- Job: carries a gel casting holder on a laboratory bench and lets it be levelled.
- Datum: centre of the upper face, x to the right, y to the rear, in mm.
- Holder walls are bonded on top, within x ±91 and y -35.5 to 29.5.
- Two M8 x 1.25 levelling screws enter from above at x ±85, y -62.5. Each has 20 mm of shank and a 16 mm head, which should not overhang the base.
- A self-adhesive foot, 20 mm across and 5 mm high, sits underneath at x 0, y 61.5.
- A round level, 14 mm across, is bonded on top at x 0, y -35.
- Room on the bench: 220 x 180 mm.
- Load: 25 N with four gels. Clamping pushes the front and back of the holder apart; its side walls carry most of that, and the base the rest.
- Washed in warm water and detergent, up to 50 °C.
- 300 a year.

The base has to be flat for bonding and deep enough to hold a thread, so one sheet can do both. I rout it from 8 mm cast acrylic, which cements to acrylic walls. The sheet is as thick as the screw's diameter and is tapped straight through.

The outline follows what it carries. At 190 mm wide it leaves 4 mm beside the holder and 2 mm outside each screw head. At 145 mm deep it covers the rear foot with 1 mm to spare and keeps the same 2 mm in front of the heads.

That puts each hole's centre 10 mm from two edges, leaving 6 mm of material beside an 8 mm thread. The load there is small: even 25 N on one screw is far below what the thread can carry.

Corners have a 2 mm radius and all outer edges are broken by 0.5 mm for the hands. Each hole is countersunk to 8.6 mm on top, so the screw starts easily.

The model, in CadQuery:

```python
"""Base. The origin is the centre of the underside; the brief's datum, on the upper face, is at z = 8."""

import cadquery as cq

BASE_W, BASE_D, BASE_T = 190, 145, 8
BASE_R = 2
EDGE = 0.5  # broken edges
LEVELLER_INSET = 10
THREAD = 8
COUNTERSINK = 8.6
LEVELLER_X, LEVELLER_Y = BASE_W / 2 - LEVELLER_INSET, LEVELLER_INSET - BASE_D / 2

base = (
    cq.Workplane("XY")
    .rect(BASE_W, BASE_D)
    .extrude(BASE_T)
    .edges("|Z")
    .fillet(BASE_R)
    .faces("<Z or >Z")
    .edges()
    .chamfer(EDGE)
    .faces(">Z")
    .workplane(origin=(0, 0, 0))
    .pushPoints([(-LEVELLER_X, LEVELLER_Y), (LEVELLER_X, LEVELLER_Y)])
    .cskHole(THREAD, COUNTERSINK, 90)
)

result = base
```
